- Job: joins the right hip drive of a walking exoskeleton to the pelvis.
- Datum: the hip axis, on the drive's output face.
- Drive: 20 mm pilot, 3 mm long; eight M5 threads on a 48 mm circle; a 4 mm dowel 21 mm above the axis, standing out 5 mm.
- Stop pin: 8 mm, at 50 mm radius, reaching 8 mm past the face. It swings from 77° behind straight down to 59° ahead. At each end it must meet a 3 mm thick rubber buffer, then metal 1.5° later.
- Pelvis corner: a 20 mm thick end, 124 to 144 mm behind the axis and 13 to 83 mm above it. Its end face lies 12 mm inboard of the datum face. Three M6 threads sit 134 mm behind, at 24, 48 and 72 mm up.
- A harness clip with an M4 screw, 104 mm behind and 52 mm up.
- Loads: 1,050 N standing, with up to 255 Nm of twist; 2.5 times that in a stumble; 90 Nm from the drive.
- Room: 15 mm inboard of the datum face; the wearer's padding follows.
- 100 a year.

The plate has to carry twist and drive torque in little width, so I mill it from 7075-T6, 15 mm thick.

- **Drive end:** a 56 mm radius disc holds the pilot bore and screws. The M5 heads are sunk from the wearer's side, clear of the pad.
- **Stops:** the pin runs in an arc 9 mm wide and 9 mm deep, which leaves 6 mm of metal. A shallower ledge beyond each end holds the buffer.
- **Pelvis end:** a groove 20.1 mm wide and 3 mm deep fits over the corner. Its flanks take the 90 Nm and the weight's lever. The three M6 screws hold the weight by friction and the twist in tension.
- **Weight:** the plate stays solid between disc and corner. A 45 × 64 mm pocket, 9 mm deep, would save 70 g, but a stumble's 640 Nm would bend the rims beside it to about 500 MPa, where 7075-T6 yields. The solid 70 × 15 mm section sees 140 MPa of shear, half its yield. The clip's thread goes through the full 15 mm.

The front edge of the corner's groove is the weak place in twist, and needs a proof load at the stumble value. Only 12 mm of thickness is left there: a stumble's 640 Nm puts about 210 MPa of shear on it, three quarters of the 290 MPa at which 7075-T6 yields in shear.

The model, in CadQuery:

```python
"""Right hip plate. The origin lies on the hip axis, 1 mm outboard of the drive's output face; x points down, y forward, z outward."""

import math
import cadquery as cq

HIP_RANGE = (-21, 115)
PILOT_D = 20
STOP_R, STOP_ANGLE, STOP_D, STOP_OUT = 50, 56, 8, 9  # stop pin and its arc
STOP_SLOT, STOP_GIVE = STOP_D + 1, 1.5  # the pin meets the metal end of the arc so many degrees after it has touched a buffer
STOP_BUFFER, BUFFER_FLOOR = (8, 3), -4.5  # degrees between a buffer's round ends, and thickness; it lies on a ledge beyond the arc's end
LINK_IN, LINK_OUT, LINK_R = -16, -1, 56
THIGH_SCREW_Z = -7.5
BEAM_BACK = -165
BEAM_THICK = 20
SLIDER_Z = 48
SLIDER_THICK = 11
GUIDE_DEPTH = 10
CORNER_THICK = 20
CORNER_HEIGHT = 70
CORNER_KEY = 3
CORNER_SCREWS = (-24, 0, 24)
HARNESS_CLIP = (-52, -104)  # on a hip plate
CORNER_X = BEAM_BACK + BEAM_THICK - GUIDE_DEPTH + SLIDER_THICK
CLEAR = {2.5: 2.9, 3: 3.4, 4: 4.5, 5: 5.5, 6: 6.6, 8: 9}
CAP_HEAD = {2.5: 4.5, 3: 5.5, 4: 7, 5: 8.5, 6: 10, 8: 13}
DOWEL_D = 4
DOWEL_OUT = 5
sin = lambda degrees: math.sin(math.radians(degrees))
cos = lambda degrees: math.cos(math.radians(degrees))
polar = lambda r, angle: (r * cos(angle), r * sin(angle))
LINK_SCREWS = [polar(48 / 2, 22.5 + 360 * k / 8) for k in range(8)]
LINK_DOWEL = (-21, 0)


def top(z):
    """A face at z that looks up."""
    return cq.Workplane("XY", origin=(0, 0, z))


def under(z):
    """A face at z that looks down."""
    return cq.Workplane(cq.Plane((0, 0, z), (1, 0, 0), (0, 0, -1)))


BUFFER_START = 2 * math.degrees(math.asin((STOP_D + STOP_SLOT) / 4 / STOP_R))  # from the stop pin to the round end of the buffer that it touches


def stop_arc(first, last, z=0):
    r, middle = STOP_SLOT / 2, (first + last) / 2
    (x0, y0), (x1, y1) = polar(STOP_R, first), polar(STOP_R, last)
    (dx0, dy0), (dx1, dy1) = polar(r, first - 90), polar(r, last + 90)
    return (
        top(z)
        .moveTo(*polar(STOP_R + r, first))
        .threePointArc(polar(STOP_R + r, middle), polar(STOP_R + r, last))
        .threePointArc((x1 + dx1, y1 + dy1), polar(STOP_R - r, last))
        .threePointArc(polar(STOP_R - r, middle), polar(STOP_R - r, first))
        .threePointArc((x0 + dx0, y0 + dy0), polar(STOP_R + r, first))
        .close()
    )


HIP_ARC = [a - STOP_ANGLE for a in HIP_RANGE]
HIP_PLATE_EDGES = (CORNER_HEIGHT / 2 - SLIDER_Z, -CORNER_HEIGHT / 2 - SLIDER_Z)

# As a link: x down, y forward, z outward.
rear, (low, high) = CORNER_X - 8, HIP_PLATE_EDGES
thick = LINK_OUT - LINK_IN
plate = (
    top(LINK_IN)
    .circle(LINK_R)
    .extrude(thick)
    .polyline([(high, rear), (low, rear), (low, -105), (20, -30), (0, 0), polar(LINK_R, 160), (high, -67)])
    .close()
    .extrude(thick)
)
for x, y, r in ((high, rear, 5), (low, rear, 5), (high, -67, 40), (low, -105, 40), (10, -54, 15)):
    corner = cq.selectors.NearestToPointSelector((x, y, (LINK_IN + LINK_OUT) / 2))
    plate = plate.edges("|Z").edges(corner).fillet(r)

# What a link needs to sit on a drive: pilot, dowel hole, screws, and the arc in which the stop pin runs, with a ledge for a buffer beyond each end.
plate = plate.copyWorkplane(top(LINK_OUT)).hole(PILOT_D, 4)
plate = plate.faces(">Z").edges(cq.selectors.NearestToPointSelector((0, 0, LINK_OUT))).chamfer(0.4)

dowel_d, dowel_depth = DOWEL_D + 0.1, DOWEL_OUT + 1
dowel_hole = (
    cq.Workplane("XZ", origin=(*LINK_DOWEL, LINK_OUT))
    .polyline([(0, 0), (dowel_d / 2, 0), (dowel_d / 2, -dowel_depth), (0, -dowel_depth - 0.18 * dowel_d)])  # ends in the drill's point
    .close()
    .revolve(360, (0, 0, 0), (0, 1, 0))
)
plate = plate.cut(dowel_hole)
plate = plate.copyWorkplane(under(LINK_IN)).pushPoints(LINK_SCREWS).cboreHole(CLEAR[5], CAP_HEAD[5] + 1, 5.5)

first, last = HIP_ARC
hard, beyond = STOP_GIVE - math.degrees((STOP_SLOT - STOP_D) / 2 / STOP_R), BUFFER_START + STOP_BUFFER[0]
for past, floor in ((hard, -STOP_OUT - 1), (beyond, BUFFER_FLOOR)):
    plate = plate.cut(stop_arc(first - past, last + past, floor).extrude(-floor))

# keys on the corner
key = top(LINK_IN).center(high, CORNER_X + CORNER_THICK / 2).box(-2 * high, CORNER_THICK + 0.1, CORNER_KEY, centered=(True, True, False))
plate = plate.cut(key)
plate = (
    plate.copyWorkplane(top(LINK_OUT))
    .pushPoints([(y - SLIDER_Z, CORNER_X + CORNER_THICK / 2) for y in CORNER_SCREWS])
    .cboreHole(CLEAR[6], CAP_HEAD[6] + 1, LINK_OUT - THIGH_SCREW_Z)
)
plate = plate.copyWorkplane(top(LINK_OUT)).pushPoints([HARNESS_CLIP]).hole(4)

result = plate
```
